- Front housing of a sewer camera head: it holds the window and the lamps, and closes the head.
- Datum: the joint plane with the rear housing, on the lens axis.
- Rear housing: 37.4 x 59 mm with sloping corners. Its four M2 screws arrive at ±14.2 mm across and ±20.8 mm up, and its O-ring needs a flat face.
- The head pans about an axis 11.5 mm behind the datum, in a hollow of 34 mm radius.
- Lens barrel: 11.94 mm across, its tip 8.5 mm forward.
- Window: sapphire, 16 x 2 mm, sealed by a 13 x 1 mm O-ring and held by a pressed ring 19 mm across.
- Lamp board: 28.2 x 40.6 mm with sloping corners; its front is at 3.5 mm. Two M2 screws, at ±10 mm across and level with the lens, hold it and the camera module from the rear. Six LED cones, 8 mm across, stand on a 15.5 mm radius in two groups of three, above and below the lens, 39 degrees apart, under acrylic covers.
- 0.5 bar inside; knocks and grit outside.
- 200 a year.

The lens, its window and the holding ring share one axis, so I turn their seats in one chucking, together with the dome. The lens bore is 12 mm, which centres the barrel. In front of it are a small recess for the O-ring, a 16.1 mm seat for the sapphire and a 19 mm bore for the ring.

Milling then adds flats that carry on the rear housing's outline, and two curved lamp seats. The seats come within 0.8 mm of the ring's bore. That thin wall is the price of lamps so close to the lens.

Each seat is 0.7 mm wider than its acrylic cover. The gap is filled with soft resin, because acrylic grows with heat far more than aluminium. Under the seats, 8.1 mm holes take the LED cones. From the rear, a 3.5 mm pocket seats the lamp board, and the M2 threads are blind, so they make no leak.

The model, in OpenSCAD:

```openscad
// Head front. z counts forward from the pan axis, so the joint plane (the datum) is at z = 11.5; x runs across and y is up.

$fn = 96;
eps = 0.01;

SIDES = [1, -1];
SCREW_D = 2;
PITCH = 0.4;

// A point round the camera's axis; the angle counts from the top towards +x.
function clock(r, angle) = [r * sin(angle), r * cos(angle)];

// A whole outline from its +u half.
function mirrored(half) = concat(half, [for (i = [len(half) - 1 : -1 : 0]) [-half[i].x, half[i].y]]);

// The arc that rounds a convex corner of a counterclockwise outline.
function rounded(before, here, after, r, steps = 24) =
    let (a = (before - here) / norm(before - here),
         b = (after - here) / norm(after - here),
         half = acos(a * b) / 2,
         centre = here + (a + b) / norm(a + b) * r / sin(half),
         first = here + a * r / tan(half) - centre,
         start = atan2(first.y, first.x))
    [for (i = [0 : steps]) centre + r * [cos(start + i * (180 - 2 * half) / steps), sin(start + i * (180 - 2 * half) / steps)]];

HEAD_X = 18.7;
HEAD_SPLIT = 11.5;
HEAD_TOP = 29.5;
HEAD_SIDE = 23.5;
HEAD_RIDGE = 6;
HEAD_ROOM = mirrored([[7, -20.6], [14.4, -12.5], [14.4, 12.5], [7, 20.6]]);
HEAD_ROOM_R = 3.2;
HEAD_SCREWS = [for (u = SIDES, v = SIDES) [u * 14.2, v * 20.8]];

LAMP_BOARD_Z = 15;
GLASS_Z = 21;
WINDOW_Z = 22;
HEAD_FACE = 26;
BEZEL_R = 9.5;
FRONT_PROFILE = concat(
    [[6, HEAD_SPLIT], [30.5, HEAD_SPLIT]],
    rounded([30.5, HEAD_SPLIT], [24, 22.8], [10, HEAD_FACE], 14),
    [[10, HEAD_FACE], [BEZEL_R, HEAD_FACE], [BEZEL_R, GLASS_Z + 2], [8.05, GLASS_Z + 2], [8.05, GLASS_Z],
     [7.7, GLASS_Z], [7.7, GLASS_Z - 0.8], [6, GLASS_Z - 0.8]]);

LAMP_R = 15.5;
LAMP_SPREAD = 39;
WINDOW_W = 9.7;
WINDOW_BOND = 0.35;  // the soft potting round a window is thick enough for the acrylic to grow
OPTIC_D = 8.1;
LAMPS = [for (half = [0, 180], a = [-LAMP_SPREAD, 0, LAMP_SPREAD]) clock(LAMP_R, half + a)];
DIMPLES = [for (s = SIDES) clock(14, s * 68)];
DIMPLE_D = 3;
DIMPLE_Z = 24.2;
LAMP_BOARD_SCREWS = [for (s = SIDES) [s * 10, 0]];

// A tapped hole upwards from its mouth, with the pilot drill's point at its end.
module tapped(d, depth) {
    first = d - PITCH;
    deep = depth + 1.5 * PITCH + 0.15;
    rotate_extrude()
        polygon([[0, -eps], [d / 2, -eps], [d / 2, depth], [first / 2, depth], [first / 2, deep],
                 [0, deep + first / 2 * tan(20)]]);
}

// A slot with round ends along a circle, so many degrees to each side of the top.
module arc_slot(r, spread, width, step = 3) {
    polygon(concat(
        [for (a = [-spread : step : spread]) clock(r + width / 2, a)],
        [for (a = [step : step : 180 - step]) clock(r, spread) + clock(width / 2, spread + a)],
        [for (a = [-spread : step : spread]) clock(r - width / 2, -a)],
        [for (a = [step : step : 180 - step]) clock(r, -spread) + clock(width / 2, 180 - spread + a)]));
}

// The outline of a cluster of three lamps.
module kidney(width) {
    arc_slot(LAMP_R, LAMP_SPREAD, width);
}

module head_section() {
    polygon(mirrored([[HEAD_RIDGE, -HEAD_TOP], [HEAD_X, -HEAD_SIDE], [HEAD_X, HEAD_SIDE], [HEAD_RIDGE, HEAD_TOP]]));
}

module front() {
    difference() {
        // the body's facets run on into the dome
        intersection() {
            rotate_extrude($fn = 192) polygon(FRONT_PROFILE);
            linear_extrude(HEAD_FACE + 1) head_section();
        }

        translate([0, 0, HEAD_SPLIT - eps])
            linear_extrude(LAMP_BOARD_Z - HEAD_SPLIT + eps)
                offset(r = HEAD_ROOM_R) offset(delta = -HEAD_ROOM_R) polygon(HEAD_ROOM);

        for (a = [0, 180])
            translate([0, 0, WINDOW_Z])
                linear_extrude(HEAD_FACE + 1 - WINDOW_Z)
                    rotate(a) kidney(WINDOW_W + 2 * WINDOW_BOND);

        // body screws
        for (p = HEAD_SCREWS)
            translate([p.x, p.y, HEAD_SPLIT]) tapped(SCREW_D, 3.9);

        // lamp board screws
        for (p = LAMP_BOARD_SCREWS)
            translate([p.x, p.y, LAMP_BOARD_Z]) tapped(SCREW_D, 4.1);

        // dimples
        for (p = DIMPLES)
            translate([p.x, p.y, DIMPLE_Z]) cylinder(d = DIMPLE_D, h = HEAD_FACE - DIMPLE_Z);

        // optic seats
        for (p = LAMPS)
            translate([p.x, p.y, LAMP_BOARD_Z - eps]) cylinder(d = OPTIC_D, h = WINDOW_Z - LAMP_BOARD_Z + 2 * eps);
    }
}

front();
```
